- In a robot's spray head, this part ties the sloping mounting plate to two upright cross plates, low on one side.
- Datum: x forward, z up, from the point where the mounting plate's front face crosses the head's centre line. All three plates end in the same side plane.
- Mounting plate: 8 mm thick, its top leaning forward 30°; its lower edge is 68 mm down the slope.
- Cross plates: x = 140 to 145 and 283 to 288, z = −58 to 58.
- Above z = −30 the side must stay open for hands, pipes and spanners.
- Load: a 100 N m wrist peak, shared by two sides and taken over 107 mm of height, gives 470 N along the part, push or pull.
- Resin and solvent, often wiped down.
- 60 a year.

A straight strip along the bottom does the job and leaves the side open. It is laser-cut from 5 mm stainless 304, which stands solvent without paint. It is TIG-welded to the edges of the three plates, and the frame is then passivated as a whole.

The strip runs from z = −58, level with the cross plates' lower edges, up to −36. The load asks little of this 22 mm: 470 / (22 × 5) = 4 MPa. As a strut over the 167 mm between mounting plate and first cross plate it would buckle only at about 15 kN.

The front end is square and flush with the second cross plate, at x = 288. The rear end is cut at 30° to lie flush with the back of the mounting plate, so the weld can follow that plate's full 8 mm and nothing projects behind it. Left whole, though, the strip's lower corner would run 3.6 mm past the plate's lower edge, as a bare 60° point where hands wipe. So this corner is cut off in line with the plate's lower edge: 3.6 mm up the sloping end and 7.2 mm along the bottom. Along its lower edge the strip is 324 mm long.

The part in FreeCAD (millimetres):

```python
"""Head strut, drawn flat: x is forward, y is up (the brief's z), and z = 0 is the side plane in which the three plates end."""

import math
import FreeCAD as App
import Part
from FreeCAD import Vector

MOUNT_T = 8
MOUNT_LOW = 68  # from the datum down the slope to the mounting plate's lower edge
HEAD_TILT = 30

FRAME_Z = 58
FRAME_T = 5
WINDOW_X = (145, 288)
STRUT_H = 22
TILT = math.radians(HEAD_TILT)


def strut_heel():
    """The end flush with the mounting plate's back, its corner cut off in line with that plate's lower edge."""
    top = STRUT_H - FRAME_Z
    return [Vector(top * math.tan(TILT) - MOUNT_T / math.cos(TILT), top, 0),
            Vector(-MOUNT_LOW * math.sin(TILT) - MOUNT_T * math.cos(TILT), MOUNT_T * math.sin(TILT) - MOUNT_LOW * math.cos(TILT), 0),
            Vector((FRAME_Z * math.cos(TILT) - MOUNT_LOW) / math.sin(TILT), -FRAME_Z, 0)]


outline = [*strut_heel(), Vector(WINDOW_X[1], -FRAME_Z, 0), Vector(WINDOW_X[1], STRUT_H - FRAME_Z, 0)]
t = FRAME_T

flat = Part.Face(Part.makePolygon(outline + outline[:1])).extrude(Vector(0, 0, t))

result = flat
Part.show(result)
```
